Front cover of a humanoid robot's torso. It is the face that people see, and it must come off forward while the other covers stay on.

Datum: midway between the hips; y back, z up.
- Meets the back cover over the shoulders at y 10, and the side covers along a line from about x ±76 at z 195 to ±139 at z 510 and on up to the shoulders. Below z 195 its edge runs free, in to about x ±58 at z 125.
- Leaves room for a neck collar, about ±72 wide from z 563 up.
- Two lifting rings, 36 across and 8 thick, stand at x ±102, y 10 and pass through the top edge.
- A 90 g loudspeaker with microphones sits behind it: ears at x ±76, z 518, resting on y −88. Sound must pass.
- Fixing points on the torso frame are reached only from the sides, at z 188 and 410.
- No other load. 200 a year; a forming tool must open in one straight line.

At about 470 tall and 280 wide, with a visible surface, this suits injection moulding in PC-ABS, then paint. The wall is 3.

The tool opens fore and aft. Lugs for sideways screws would be undercuts, so the moulding has none: separate ribs are bonded inside at the two fixing heights and take those screws. No screw shows in front.

- All edges and holes lean with the pull.
- The loudspeaker hangs on two hollow bosses that point backward, cored for thread-forming screws.
- Sound passes three round fields of 24 small triangles each, out from the loudspeaker and in to its microphones. The microphone slot, 52 × 7 at z 435, lies over 60 below their unit and adds little.
- A panel raised by 2.4 frames the fields.
- The notches for the lifting rings are 39 × 17, shared with the back cover, so the rings stay clear of the plastic.

The model, in FreeCAD:

```python
"""Chest plate."""

import math

import FreeCAD as App
import Part
from FreeCAD import Vector

X, Y, Z = Vector(1, 0, 0), Vector(0, 1, 0), Vector(0, 0, 1)
SEAM = 0.3  # half the gap between two covers
NECK_DECK_Z = 572
HOIST_X = 102
PANEL = 3
BIB_RISE = 2.4
DRAFT, FLANK_DRAFT = math.tan(math.radians(0.6)), math.tan(math.radians(2))
BOSS_D, PILOT_D = 6.2, 2.3  # for thread-forming screws
TORSO = (
    (100, 138, -116, 100, 2.7), (230, 150, -128, 112, 2.7), (330, 159, -131, 119, 2.65), (440, 163, -131, 123, 2.6),
    (500, 162, -121, 120, 2.6), (540, 156, -104, 110, 2.65), (566, 146, -83, 96, 2.7), (584, 131, -54, 72, 2.8),
    (594, 108, -22, 42, 2.9), (597, 70, 0, 20, 3),
)
CREST_Y, CREST_INSET = 10, 1  # where chest plate and back plate meet over the shoulders; their drafted edges start that far inside the outlines
HOIST_NOTCH = [(-19.5, 0), (-17, -8.5, 5), (17, -8.5, 5), (19.5, 0), (17, 8.5, 5), (-17, 8.5, 5)]  # seen from above: x, y, corner radius
CHEST_EDGE = [(58, 125, 26), (87, 236, 300), (133, 372, 160), (139, 510, 300), (128, 620, 0)]
BIB_EDGE = [(82, 447, 36), (101, 520, 200), (113, 620, 0)]
COLLAR_EDGE = [(72, 563, 32), (76, 640, 0)]
GRILLE_PITCH, GRILLE_Z, GRILLE_R = 49, 518, 19


def both_sides(half):
    return [*half, *[(-u, *rest) for u, *rest in reversed(half)]]


def outline(points, grow=0.0):
    """The wire round corners (u, v) or (u, v, radius), grown all round by that much."""
    points = [(*p, 0)[:3] for p in points]
    if sum(a[0] * b[1] - b[0] * a[1] for a, b in zip(points, [*points[1:], points[0]])) < 0:
        points.reverse()
    corners = []
    for before, (u, v, r), after in zip([points[-1], *points], points, [*points[1:], points[0]]):
        here = Vector(u, v, 0)
        a = (here - Vector(before[0], before[1], 0)).normalize()
        b = (Vector(after[0], after[1], 0) - here).normalize()
        r = math.copysign(r, a.cross(b).z)
        out = (a + b).cross(Z)
        centre = here - out * ((r or -grow) / (1 + a.dot(b)))
        if r:
            out.normalize()
            corners.append([centre + way * (r + grow) for way in (a.cross(Z), out, b.cross(Z))])
        else:
            corners.append([centre])
    edges = []
    for corner, following in zip(corners, [*corners[1:], corners[0]]):
        if len(corner) > 1:
            edges.append(Part.Arc(*corner).toShape())
        edges.append(Part.LineSegment(corner[-1], following[0]).toShape())
    return Part.Wire(edges)


def drafted(points, parting, far, grow=0.0, way=1):
    """An outline in (x, z) swept along y from a parting plane, growing (1) or shrinking (-1) by the draft."""
    wires = []
    for level, by in ((parting, grow), (far, grow + way * DRAFT * abs(far - parting))):
        wire = outline(points, by)
        wire.Placement = App.Placement(Y * level, App.Rotation(X, 90))
        wires.append(wire)
    return Part.makeLoft(wires, True, True)


def evened(rows, count=22):
    """Rows at even steps, on curves through the given ones that never overshoot them."""
    steps = [math.hypot(b[0] - a[0], max(abs(v - u) for u, v in zip(a[1:4], b[1:4]))) for a, b in zip(rows, rows[1:])]
    rates = [[(v - u) / h for u, v in zip(a, b)] for a, b, h in zip(rows, rows[1:], steps)]
    slopes = [rates[0], *([2 * p * q / (p + q) if p * q > 0 else 0 for p, q in zip(a, b)] for a, b in zip(rates, rates[1:])), rates[-1]]
    for i in range(count):
        s, k = i * sum(steps) / (count - 1), 0
        while k < len(steps) - 1 and s > steps[k]:
            s, k = s - steps[k], k + 1
        t, h = s / steps[k], steps[k]
        yield [(1 + 2 * t) * (1 - t) ** 2 * a + t * (1 - t) ** 2 * h * p + t * t * (3 - 2 * t) * b + t * t * (t - 1) * h * q
               for a, b, p, q in zip(rows[k], rows[k + 1], slopes[k], slopes[k + 1])]


def section(z, half, front, back, fullness, count=28):
    """Points round one row; the flanks lean in from the parting plane."""
    for k in range(count):
        turn = 2 * math.pi * (k + 3.5) / count
        c, s = math.cos(turn), math.sin(turn)
        reach = (abs(c) ** fullness + abs(s) ** fullness) ** (-1 / fullness)
        u, v, deep = reach * c, reach * s, back - CREST_Y if s > 0 else CREST_Y - front
        yield Vector(u * (half - FLANK_DRAFT * deep * abs(v)), CREST_Y + v * deep, z)


def skin(rows, inset=0.0):
    """The smooth solid lofted through rows, or the one that lies inset below its surface."""
    grid, wires = [list(section(*row)) for row in evened(rows)], []
    for i, ring in enumerate(grid):
        below, above = grid[max(i - 1, 0)], grid[min(i + 1, len(grid) - 1)]
        points = [p - (ring[(k + 1) % len(ring)] - ring[k - 1]).cross(above[k] - below[k]).normalize() * inset for k, p in enumerate(ring)]
        if i in (0, len(grid) - 1):
            level = sum(p.z for p in points) / len(points)
            points = [Vector(p.x, p.y, level) for p in points]
        curve = Part.BSplineCurve()
        curve.interpolate(Points=points, PeriodicFlag=True, Parameters=[float(k) for k in range(len(points) + 1)])
        wires.append(Part.Wire([curve.toShape()]))
    return Part.makeLoft(wires, True, False, False, 8)


SPEAKER = (142, 34, 22)
SPEAKER_SCREWS = [Vector(side * (SPEAKER[0] / 2 + 5), -88, GRILLE_Z) for side in (-1, 1)]


def cones(d, slope, length):
    """Drafted round posts or cores that run forward from the speaker screws' joint face."""
    return [Part.makeCone(d / 2, d / 2 + slope * length, length, p, -Y) for p in SPEAKER_SCREWS]


def grille_holes():
    for x in (-GRILLE_PITCH, 0, GRILLE_PITCH):
        for row in (-1.5, -0.5, 0.5, 1.5):
            for k in range(-3, 4):
                u, v, way = 5.2 * k, 9.5 * row, (-1) ** k * math.copysign(2.4, row)
                if math.hypot(u, v) < GRILLE_R:
                    yield [(x + u - 2.7, GRILLE_Z + v - way), (x + u + 2.7, GRILLE_Z + v - way), (x + u, GRILLE_Z + v + way)]


def slot(u0, u1, v):
    return [(u0, v - 3.5, 2.8), (u1, v - 3.5, 2.8), (u1, v + 3.5, 2.8), (u0, v + 3.5, 2.8)]


def chest_body(inset=0.0):
    """The torso with the raised panel that carries the grilles."""
    bib = skin(TORSO, inset - BIB_RISE).common(drafted(both_sides(BIB_EDGE), CREST_Y + 5, -140, 1 - inset, -1))
    return skin(TORSO, inset).fuse(bib)


def hoist_notches():
    notch = Part.Face(outline(HOIST_NOTCH)).extrude(Z * (640 - NECK_DECK_Z))
    return [notch.translated(Vector(side * HOIST_X, CREST_Y, NECK_DECK_Z)) for side in (-1, 1)]


part = chest_body()
part = part.common(drafted(both_sides(CHEST_EDGE), CREST_Y - SEAM, -140, -CREST_INSET))
part = part.cut(drafted(both_sides(COLLAR_EDGE), CREST_Y, -141, SEAM + CREST_INSET, -1))
part = part.cut(hoist_notches())
part = part.cut(chest_body(PANEL).cut(cones(BOSS_D, DRAFT, 90)))
part = part.cut([drafted(hole, -100, -141, 0.15, -1) for hole in (*grille_holes(), slot(-26, 26, 435))])  # with the microphone slot
part = part.cut(cones(PILOT_D, -DRAFT, 19))

result = part
Part.show(result)
```
